Protects an unplugged socket on a servo motor in transit and in the workshop, and must not get lost.
- Socket, with its mounting seat as datum: flange 38 mm square and 3 mm thick, with four M3 screws on a 30 mm square. An insert 24 mm across passes down through the seat.
- Seat: 40 mm square, with an opening up to 34 mm across and a boss round each screw. The power socket's seat stands 23 mm above the motor's top, which reaches 36 mm to either side of the socket's middle; the encoder socket's stands about 15 mm above the round encoder cover.
- Barrel: 32 mm across its thread, rising 18.5 mm above the flange, with a mating plug that screws on from above.
- The joint between flange and seat must be sealed to IP65 as well.
- When open, the cap must keep clear of the plug; it has to come off by hand with oily fingers.
- Seats at about 100 °C, oil mist.
- 20,000 a year, two to a motor.

The socket needs a flange gasket anyway, so I mould gasket, strap and cap as one piece of NBR. The socket's own screws then hold the cap to the motor.

The gasket is 38 mm square and 1 mm thick, with a 26 mm hole for the insert and four 3.4 mm screw holes. The cap is 31.2 mm inside, 0.8 mm less than the barrel, so it grips by stretch. It is 15 mm high with its 2 mm lid, and its wall is 1.9 mm thick. The lid is 38 mm across, with a tab 5 mm beyond its edge to pull on.

The strap is 9 mm wide, 1 mm thick and about 33 mm long, enough to reach up over the barrel. It is moulded in the open position, falling away from the flange, so that it does not spring back towards the plug. It is too limp to carry the cap, though: about 6 g at 34 mm from the seat's edge makes 2 N mm, which would bend this strap, in NBR of about 5 MPa, to a radius of about 2 mm. So the cap hangs by its own weight. With the socket facing up, that is below the seat and clear of the plug. On a motor mounted with its sockets facing down, the cap hangs in the plug's way: the need is missed there, and with the strap as drawn the cap must be held aside while the plug is screwed on. The strap must become 3 mm thick from the flange's edge to the lid, built up on the side away from the motor. That makes it 27 times as stiff, so the same 2 N mm bends it only to a radius of about 50 mm, and the cap stays out to the side. Closed, this strap is bent to a radius of about 9 mm and turns the cap with about 12 N mm. The cap squeezes the barrel with about 20 N, which even oily, at a friction of 0.2, resists about 40 N mm, so it stays on. The open cap does stick out to one side.

The model, in OpenSCAD:

```openscad
// Dust cap.

$fn = 96;
eps = 0.01;

CLEAR = 3.4; // M3
SOCKET = 38;
SOCKET_CORNER = 3.5;
SOCKET_PITCH = 30;
BARREL_D = 32;
INSERT_D = 24;

CAP_D = 35;
CAP_GRIP = 0.8;
CAP_H = 15;
LID_D = 38;
LID_T = 2;
LID_DISH = 27;
DISH_DEPTH = 0.4;

STRAP_W = 9;
STRAP_T = 1;
STRAP_BEND = 5;
STRAP_FALL = 20;
STRAP_ANGLE = 66;
CAP_TILT = 38;
STRAP_LEAD = 2.5;
TAB_L = 5;

ARC_STEPS = 24;

function polar(radius, degrees) = radius * [cos(degrees), sin(degrees)];

function square_of(pitch) =
    [for (s = [[1, 1], [-1, 1], [-1, -1], [1, -1]]) s * pitch / 2];

SOCKET_HOLES = square_of(SOCKET_PITCH);

// The middle of the strap, as [y, z]: bend centres and the end at the lid
droop_centre = [SOCKET / 2 + STRAP_LEAD, STRAP_T / 2 - STRAP_BEND];
rise_centre = droop_centre + polar(2 * STRAP_BEND, 90 - STRAP_ANGLE)
    + polar(STRAP_FALL, -STRAP_ANGLE);
strap_end = rise_centre + polar(STRAP_BEND, -90 - CAP_TILT)
    + polar(STRAP_LEAD, -CAP_TILT);

// The outer face of the lid; z points into the cap.
lid_origin = strap_end + polar(LID_D / 2 - 1.5, -CAP_TILT)
    - polar(STRAP_T / 2, 90 - CAP_TILT);

// The strap's line, moved sideways by d, from the gasket's edge to the lid's
function strap_line(d) = concat(
    [[SOCKET / 2 - eps, STRAP_T / 2 + d]],
    [for (i = [0:ARC_STEPS])
        droop_centre + polar(STRAP_BEND + d, 90 - STRAP_ANGLE * i / ARC_STEPS)],
    [for (i = [0:ARC_STEPS])
        rise_centre + polar(STRAP_BEND - d,
            -90 - STRAP_ANGLE + (STRAP_ANGLE - CAP_TILT) * i / ARC_STEPS)],
    [strap_end + polar(d, 90 - CAP_TILT)]
);

function reversed(points) = [for (i = [len(points) - 1:-1:0]) points[i]];

module rounded_rectangle(x, y, r) {
    offset(r = r)
        square([x - 2 * r, y - 2 * r], center = true);
}

module gasket() {
    linear_extrude(STRAP_T)
        difference() {
            rounded_rectangle(SOCKET, SOCKET, SOCKET_CORNER);
            circle(d = INSERT_D + 2);
            for (p = SOCKET_HOLES)
                translate(p)
                    circle(d = CLEAR);
        }
}

module strap() {
    rotate([90, 0, 90])
        linear_extrude(STRAP_W, center = true)
            polygon(concat(
                strap_line(-STRAP_T / 2),
                reversed(strap_line(STRAP_T / 2))
            ));
}

module lid() {
    difference() {
        union() {
            linear_extrude(LID_T) {
                circle(d = LID_D);
                translate([0, LID_D / 2])
                    rounded_rectangle(STRAP_W, 2 * TAB_L, 3);
            }
            cylinder(d = CAP_D, h = CAP_H);
        }
        translate([0, 0, LID_T])
            cylinder(d = BARREL_D - CAP_GRIP, h = CAP_H);
        translate([0, 0, -eps])
            cylinder(d = LID_DISH, h = DISH_DEPTH + eps);
    }
}

union() {
    gasket();
    strap();
    translate([0, lid_origin[0], lid_origin[1]])
        rotate([-CAP_TILT, 0, 0])
            lid();
}
```
